Two members run from side to side under the drone's belly and join the left legs to the right ones. Measure from the middle of one. It is held by two fittings centred 60 mm to each side; each is 34 mm long and has a 23.2 mm bore for a bonded joint. At each end a leg plugs in and must come out again for repair. The leg is a 20 mm round tube that reaches inward to 120 mm, is crossed by a level M4 screw at 135 mm, and starts to bend down at 181 mm. In a hard landing each leg pushes up with 430 N, 364 mm from the middle, sometimes on one side only. Mud and rain are normal. The yearly number is 300.

The legs plug in, so this is a tube: 23 mm outside for the fittings and 20.4 mm inside for the 20 mm leg. The wall that remains is 1.3 mm.

The worst stretch lies between the fittings. Taken from their centres, 430 N × 304 mm gives 131 N m. With a section modulus of 455 mm³ that makes 287 MPa. 6061-T6 would yield at about 275; 7075-T6 stands about 500 MPa. It needs no bending here, so its poor formability doesn't matter.

A length of 356 mm ends the tube at 178 mm, just before the leg's bend, and gives the leg 58 mm of hold. The 4.5 mm cross holes at 135 mm run level, through the neutral axis, where they cost the least strength. The tube is sawn, drilled and anodised.

CAD program (build123d, mm):

```python
"""Cross tube, drawn on end: z runs along it from its middle. In place, y lies level and x is vertical."""

from build123d import *

M4_CLEAR = 4.5
KNEE_SCREW_X = 135
BEAM_D, BEAM_WALL, BEAM_L = 23, 1.3, 356


def tube(d, wall, start, end):
    with BuildPart() as part:
        with BuildSketch(Plane.XY.offset(start)):
            Circle(d / 2)
            Circle(d / 2 - wall, mode=Mode.SUBTRACT)
        extrude(amount=end - start)
    return part.part


with BuildPart() as part:
    add(tube(BEAM_D, BEAM_WALL, -BEAM_L / 2, BEAM_L / 2))
    with Locations(*[Location((0, 0, side * KNEE_SCREW_X), (90, 0, 0)) for side in (-1, 1)]):
        Cylinder(M4_CLEAR / 2, 2 * BEAM_D, mode=Mode.SUBTRACT)

result = part.part
```
